In a gland for armoured cable, steel wires lie over a cone and this piece presses them onto it. Distances run rearward from the cone's shoulder.

- Cone: 12.5° to the axis, 36.7 mm across at the shoulder (taper line) and narrowing over 9.5 mm, with ridges 0.2 mm high. The shoulder is 40.2 mm across.
- Wires: 1.3 to 2.0 mm. The thinnest must be gripped before the shoulder is reached.
- Housing: pocket 41.2 mm H7 with 4.4 mm of straight bore, ending at a ledge bored 37.5 mm. The ledge pushes with 6 kN and turns while the wires stand still. The pocket wall can bear hoop load.
- The outer sheath, up to 37 mm, must pass through beforehand.
- The piece also helps to carry earth fault current, outdoors in salt air.
- 5,000 are needed a year.

With friction at 0.18, 6 kN on a 12.5° taper spreads the ring with about 14 kN, or 2.3 kN of hoop tension. There is room for a section of only some 6 mm², so alone it would see 380 MPa, and half-hard brass yields at 310. I therefore make the outside 41.12 h7. It swells 0.08 mm, about 190 MPa, and then leans on the pocket. At the loosest fit it just about reaches yield first.

The bore follows the cone's angle from a 39.41 mm mouth to a 37.5 mm throat. At the shoulder this leaves 1.15 mm over the ridges, less than the thinnest wire, so every wire is gripped first. A length of 4.5 mm gives the taper 4.3 mm of grip. The square back slides on the ledge.

It is turned from hollow brass bar and nickel plated, which suits both the fit and the current.

The model, in CadQuery:

```python
"""Clamping ring."""

from math import radians, tan
import cadquery as cq

EDGE, FINE_EDGE = 0.3, 0.15
PLAY = 0.2  # off the diameter of what slides inside
SEAT_ANGLE = 55  # from the square: the cone's seat, just in front of its shoulder
SEAT_D = 38
POCKET_D, POCKET_PLAY = 41.2, 0.08  # the ring swells onto this bore before it yields, and the body bears the rest
REAR_BORE = 37.5
TAPER, TAPER_L, TIP_D = 12.5, 9.5, 32.5  # the tip reaches past the ring on the thickest wire
BARB_L = 2.5
GROOVE_L = 3.4
SPIGOT_L = 3
SHOULDER_D = 40.2
SHOULDER_L = 0.5
RIDGE_H = 0.2
ARMOUR_GAP = 1.15  # over the ridges when shut; wires of 1.3 to 2 hold the ring 0.7 to 3.8 further back
RING_L = 4.5


def rise(small, large, angle=SEAT_ANGLE):
    """Length along the axis of a sloping face between two diameters."""
    return (large - small) / 2 * tan(radians(angle))


SPIGOT_D = SEAT_D - PLAY
RING_D = POCKET_D - POCKET_PLAY
SPIGOT_Z = BARB_L + GROOVE_L
TAPER_Z = SPIGOT_Z + SPIGOT_L + rise(SPIGOT_D, SHOULDER_D) + SHOULDER_L
CONE_L = TAPER_Z + TAPER_L


def taper_d(z):
    return TIP_D + 2 * (CONE_L - z) * tan(radians(TAPER))


RING_MOUTH_D = taper_d(TAPER_Z) + 2 * (RIDGE_H + ARMOUR_GAP)
RING_OUTSIDE = [(RING_D, 0), (RING_D, RING_L - EDGE), (RING_D - 2 * EDGE, RING_L)]
RING_INSIDE = [(RING_MOUTH_D, 0), (REAR_BORE, rise(REAR_BORE, RING_MOUTH_D, 90 - TAPER)),
               (REAR_BORE, RING_L - FINE_EDGE), (REAR_BORE + 2 * FINE_EDGE, RING_L)]

result = (
    cq.Workplane("XZ")
    .polyline([(d / 2, z) for d, z in RING_OUTSIDE + RING_INSIDE[::-1]])
    .close()
    .revolve(360, (0, 0, 0), (0, 1, 0))
)
```
